Two tubes of a pool cleaner end in a head that leads them into one hose outlet. You design the upper half; the lower half meets it at z = 0 and is welded on.

x runs along the tubes. The upper tube, 42 outside and 38 bore, has its centre at z = 27 and ends at x = 622. The outlet is centred on z = 0 and ends at x = 738. It takes a two-part bearing 43.5 in diameter and 12 deep, whose 54 rim lies on the end face. Two opposite lugs at its inner end are 14 wide and 3 thick, with a radius of 23.3. The owner must be able to take it out by hand.

One tube is always shut by a valve; water from the open one should also be able to push down the shut one. Flow is 5 to 7 m³/h.

An arch sits on top at x = 621; its socket takes a post 26 × 16, up to z = 58. The hose may pull with 100 N. Sun and chlorine; 60,000 a year.

The tubes need a path to each other and another to the hose. I give the head a U-bend from tube to tube, and a ring passage at right angles that leaves both sides of the bend and meets again at the outlet. Split at z = 0, both passages lie open in the halves, so they can be moulded without a lost core.

The material is ASA, which welds and cements well and stands the sun. Walls are 2.5 mm, but about 3 mm round the tube, 2 mm round the bearing's lugs and 3.7 mm from there to the outlet's end. A slide forms the tube's socket, 43 mm deep on its underside, 30 mm on top where the rim sweeps back, and tapering to 41.96 mm at the bottom, so the cemented tube is gripped.

The outlet's neck has keyways for the bearing's lugs, a shoulder in front of them, a stop and a small detent. A quarter turn locks the bearing. The hose's 100 N then pulls on the shoulder, with 2.4 MPa on the lugs.

A hollow keel of 26 × 16 mm stands 7 mm above the crown for the arch. Its walls are 2 mm, which keeps a sink mark small. They are still 67 to 80% of the crown under them, where about 60% is usual, so a faint mark may show inside the head, out of sight. Two dowel holes align the halves for welding. On a flat seam the ultrasound would have to melt the walls' full 2.5 mm at once, and the weld would be patchy. So a pointed ridge, 0.5 mm high and 1 mm wide at its foot, runs along the middle of the seam's walls and round the ring's eye. It stands below z = 0 and melts to a film of about 0.1 mm. The lower half's seam stays flat.

The part in build123d (millimetres):

```python
"""Head top."""

from math import radians, sqrt, tan
from build123d import *

WALL, DRAFT, GAP = 2.5, 1, 0.2
FAR = 400
TUBE_D, TUBE_WALL, TUBE_Z = 42, 2, 27
TUBE_END = 622
SOCKET_R, BORE_DRAFT = 24, 0.6
SOCKET_GRIP, SOCKET_TAPER, SOCKET_LEAD = 0.02, 0.35, 1  # solvent-cement sockets close onto the tube at their bottom, as in ASTM D2466
SLEEVE_RIM, SLEEVE_WALL_X, SLEEVE_END = 567, 579, 642
SLEEVE_SWEEP = [(-0.8, -1), (11, 15), (21, 30), (25, 45), (26, 60)]
BEND_ROWS = [(SLEEVE_END, 24, 51), (652, 22.5, 48.5), (661, 19, 42), (669, 14.5, 31), (675, 11, 19), (679, 8, 9)]  # x, half width, half height; it leaves the ring's eye open
RING_X, RING_R, RING_A, RING_B = 678, 29, 19, 23
NECK_R, NECK_START, NECK_END, NECK_BEAD_X = 25.5, 706, 738, 715
KEEL_X, KEEL_L, KEEL_W, KEEL_H, KEEL_WALL = 621, 26, 16, 7, 2
DOWEL_X, DOWEL_Y, DOWEL_D = 603, 12, 3
RIDGE_H, RIDGE_Y = 0.5, 23.2  # for the ultrasonic weld; y is the middle of the sleeve's side walls
BEARING_L = 12
BEARING_SEAT_R = 21.8
CONE_BORE = 33
BAYONET_R = 23.3
BAYONET_W = 14
BAYONET_T = 3
BAYONET_DETENT = 0.3


def through(rows, t):
    """The row at t, from 0 to 1, on the natural cubic spline through evenly stepped rows."""
    n = len(rows) - 1
    k = min(max(int(t * n), 0), n - 1)
    s, row = t * n - k, []
    for v in zip(*rows):
        bend, pivot = [0.0] * (n + 1), [0.0] * (n + 1)
        for i in range(1, n):
            pivot[i] = 1 / (4 - pivot[i - 1])
            bend[i] = (v[i - 1] - 2 * v[i] + v[i + 1] - bend[i - 1]) * pivot[i]
        for i in range(n - 2, 0, -1):
            bend[i] -= pivot[i] * bend[i + 1]
        row.append((1 - s) * v[k] + s * v[k + 1] + ((1 - s) ** 3 - (1 - s)) * bend[k] + (s**3 - s) * bend[k + 1])
    return row


def steps(count, start=0.0, end=1.0):
    return [start + (end - start) * i / (count - 1) for i in range(count)]


def slope(angle):
    return tan(radians(angle))


def side_prism(face, half=FAR / 2):
    """A face drawn in (x, z), run through along y."""
    return Solid.extrude(Plane.XZ.offset(-half) * face, (0, -2 * half, 0))


def outline(*parts):
    """A face bounded by points joined with lines; a list among them is a smooth run."""
    edges, runs = [], [p if isinstance(p, list) else [p] for p in parts]
    for run, following in zip(runs, runs[1:] + runs[:1]):
        if len(run) > 1:
            edges.append(Edge.make_spline([Vector(p) for p in run]))
        if (Vector(run[-1]) - Vector(following[0])).length > 1e-6:
            edges.append(Edge.make_line(run[-1], following[0]))
    face = Face(Wire(edges))
    return face if face.normal_at().Z > 0 else -face


def cone_x(x0, r0, x1, r1, y=0.0, z=0.0):
    plane = Plane((x0, y, z), x_dir=(0, 1, 0), z_dir=(1, 0, 0))
    return Solid.make_cylinder(r0, x1 - x0, plane) if r0 == r1 else Solid.make_cone(r0, r1, x1 - x0, plane)


def box(x0, x1, y0, y1, z0, z1):
    return Solid.make_box(abs(x1 - x0), abs(y1 - y0), abs(z1 - z0), Plane((min(x0, x1), min(y0, y1), min(z0, z1))))


def tube_socket(bottom, mouth):
    """A tapered seat about the X axis, with a lead-in at its mouth."""
    way, r = (1 if mouth > bottom else -1), TUBE_D / 2 - SOCKET_GRIP
    entry = r + (abs(mouth - bottom) - 1.5 * SOCKET_LEAD) * slope(SOCKET_TAPER)
    return Solid.revolve(outline((bottom, 0), (bottom, r), (mouth - way * 1.5 * SOCKET_LEAD, entry), (mouth, entry + SOCKET_LEAD), (mouth, 0)), 360, Axis.X).rotate(Axis.X, 90)


def vault(x, half, height):
    """Half of the sleeve's section, standing on the seam."""
    y, r = half + (height - half) * slope(DRAFT), half
    a, b = Vector(x, r, height - r), Vector(x, -r, height - r)
    return Wire([Edge.make_line((x, y, 0), a), Edge.make_three_point_arc(a, (x, 0, height), b), Edge.make_line(b, (x, -y, 0)), Edge.make_line((x, -y, 0), (x, y, 0))])


def u_bend(inset, start):
    rows = [through(BEND_ROWS, t) for t in steps(11)]
    nose = Solid.make_loft([vault(x - inset * 1.6 * t, half - inset * (1 - 0.2 * t), height - inset * (1 - 0.3 * t)) for (x, half, height), t in zip(rows, steps(11))])
    x, half, height = BEND_ROWS[0]
    return nose + Solid.extrude(Face(vault(x, half - inset, height - inset)), (start - x, 0, 0))


def ring_passage(inset):
    with BuildPart() as ring:
        with BuildSketch(Plane.XZ):
            with Locations((RING_R, 0)):
                Ellipse(RING_A - inset, RING_B - inset)
            split(bisect_by=Plane.XZ, keep=Keep.BOTTOM)
        revolve()
    return Pos(RING_X, 0, 0) * Rot(0, 0, 180) * ring.solid()


def half_turn(*points):
    """The half of a body of revolution about X that stands on the seam."""
    return Solid.revolve(outline((points[0][0], 0), *points, (points[-1][0], 0)), 180, Axis.X)


def head_socket():
    """The tube's socket and the sleeve's mouth."""
    r, lean = TUBE_D / 2, slope(BORE_DRAFT)
    half = lambda x: r + 0.45 + (SLEEVE_WALL_X - x) * lean
    mouth = Solid.make_loft([vault(x, half(x), TUBE_Z + half(x)) for x in (SLEEVE_RIM - 40, SLEEVE_WALL_X)], ruled=True)
    seat = Pos(0, 0, TUBE_Z) * tube_socket(TUBE_END, SLEEVE_WALL_X) & Solid.extrude(Face(vault(SLEEVE_WALL_X, half(SLEEVE_WALL_X), TUBE_Z + half(SLEEVE_WALL_X))), (60, 0, 0))
    return mouth.fuse(seat, cone_x(TUBE_END, r - TUBE_WALL, TUBE_END + 4, r - TUBE_WALL - 0.1, z=TUBE_Z)).solid()


def before_sleeve(side):
    """What lies before the sleeve's swept rim, in the top (side 1) or the bottom (-1)."""
    return side_prism(outline((400, -1), [(SLEEVE_RIM + side * x, z) for x, z in SLEEVE_SWEEP], (400, 60)))


def head_shell(side):
    with BuildPart() as coring:  # under the socket
        with BuildSketch():
            with Locations(((SLEEVE_WALL_X + TUBE_END + WALL) / 2, 0)):
                Rectangle(TUBE_END - SLEEVE_WALL_X - WALL, 2 * (SOCKET_R - WALL) + 0.8)
            with Locations((DOWEL_X, DOWEL_Y), (DOWEL_X, -DOWEL_Y)):
                Circle(DOWEL_D / 2 + (1.5 if side > 0 else 0.05), mode=Mode.SUBTRACT)
        extrude(amount=14, taper=DRAFT)
        add(cone_x(SLEEVE_WALL_X, SOCKET_R, TUBE_END + 5, SOCKET_R, z=TUBE_Z), mode=Mode.SUBTRACT)
    nose, lean = BEND_ROWS[-1][0] - 0.1, 60 * slope(DRAFT)
    with BuildPart() as shell:
        add(u_bend(0, SLEEVE_RIM - 35) & side_prism(outline((FAR, 0), (nose, 0), (nose - 2 * lean, 60), (FAR, 60))))
        add(ring_passage(0))
        add(half_turn((NECK_START - 4, NECK_R - 7), (NECK_BEAD_X - 3, NECK_R + 1), (NECK_BEAD_X, NECK_R + 1.5), (NECK_BEAD_X + 2, NECK_R), (NECK_END - 0.2, NECK_R), (NECK_END, BEARING_SEAT_R)))
        add(before_sleeve(side), mode=Mode.SUBTRACT)
        start, end = TUBE_END + 3, nose - 1.6 * WALL
        chamber = u_bend(WALL, start - 1) & side_prism(outline((start, 0), (end, 0), (end - 3 * lean, 60), (start + lean, 60)))
        add([chamber, ring_passage(WALL), head_socket(), coring.part], mode=Mode.SUBTRACT)
        room_r, shoulder = BAYONET_R + GAP, NECK_END - BEARING_L + BAYONET_T + 0.1
        add(half_turn((NECK_START - 2, CONE_BORE / 2), (NECK_BEAD_X - 2.5, room_r), (shoulder, room_r), (shoulder + 0.1, BEARING_SEAT_R), (NECK_END - 0.8, BEARING_SEAT_R),
                      (NECK_END + 0.1, BEARING_SEAT_R + 0.6)), mode=Mode.SUBTRACT)
        add(half_turn((shoulder - 1, room_r), (NECK_END + 1, room_r)) & box(0, 2 * FAR, -FAR, FAR, 0, BAYONET_W / 2 + 0.4), mode=Mode.SUBTRACT)  # keyways for the bearing's lugs
        ring = half_turn((shoulder - BAYONET_T, NECK_R - 1), (shoulder + 1, NECK_R - 1)) - half_turn((0, BEARING_SEAT_R), (2 * FAR, BEARING_SEAT_R))
        add(ring & box(0, 2 * FAR, BAYONET_W / 2 + 0.05, BAYONET_W / 2 + 2.5, 0, FAR))  # their stop, and the detent behind them
        y, r = BAYONET_W / 2 + 1.6, BAYONET_R - BAYONET_DETENT + 2
        add(ring & cone_x(shoulder - BAYONET_T - 1, 2, shoulder + 2, 2, -y, sqrt(r**2 - y**2)))
    return shell.part


def keel(inset, draft=BORE_DRAFT, height=KEEL_H):
    with BuildPart() as post:
        with BuildSketch(Plane.XY.offset(TUBE_Z + SOCKET_R - 4)):
            with Locations((KEEL_X, 0)):
                RectangleRounded(KEEL_L - 2 * inset, KEEL_W - 2 * inset, 5 - inset)
        extrude(amount=height + 4, taper=draft)
    return post.solid()


def head_crown(swell):
    return cone_x(SLEEVE_WALL_X, SOCKET_R + swell, SLEEVE_END, SOCKET_R + swell, z=TUBE_Z)


def seam_ridges():
    """Pointed ridges along the middle of the seam's walls, which melt into the lower half's flat seam."""
    root, neck_y = 0.1, (BAYONET_R + GAP + NECK_R) / 2
    section = outline((-RIDGE_H - root, root), (0, -RIDGE_H), (RIDGE_H + root, root))
    along = lambda x0, x1, y: Pos((x0 + x1) / 2, y, 0) * Rot(0, 0, 90) * side_prism(section, (x1 - x0) / 2)
    across = lambda x, half: Pos(x, 0, 0) * side_prism(section, half)
    arc = lambda r, start, end: Pos(RING_X, 0, 0) * Rot(0, 0, start) * Solid.revolve(Plane.XZ * (Pos(r, 0, 0) * section), end - start, Axis.Z)
    ring, eye = RING_R + RING_A - WALL / 2, RING_R - RING_A + WALL / 2
    sides = [along(x0, x1, way * y) for way in (1, -1) for x0, x1, y in ((SLEEVE_RIM + 1, 637, RIDGE_Y), (718.1, NECK_END - 1, neck_y))]
    walls = [across(SLEEVE_WALL_X + WALL / 2, RIDGE_Y - 0.3), across(TUBE_END + 1.5, RIDGE_Y - 0.3), across(RING_X - 2.1, 10.7)]  # the last closes the ring's eye
    return sides + walls + [arc(ring, 31, 151), arc(ring, 209, 329), arc(eye, -107, 107)]


with BuildPart() as head:
    add(head_shell(1))
    add((keel(0) - keel(KEEL_WALL, -BORE_DRAFT) - head_crown(-1)).solid())  # a hollow keel for the arch
    with BuildSketch():
        with Locations((DOWEL_X, DOWEL_Y), (DOWEL_X, -DOWEL_Y)):
            Circle(DOWEL_D / 2 + 0.05)
    extrude(amount=5, taper=DRAFT, mode=Mode.SUBTRACT)
    add(seam_ridges())

result = head.part
```
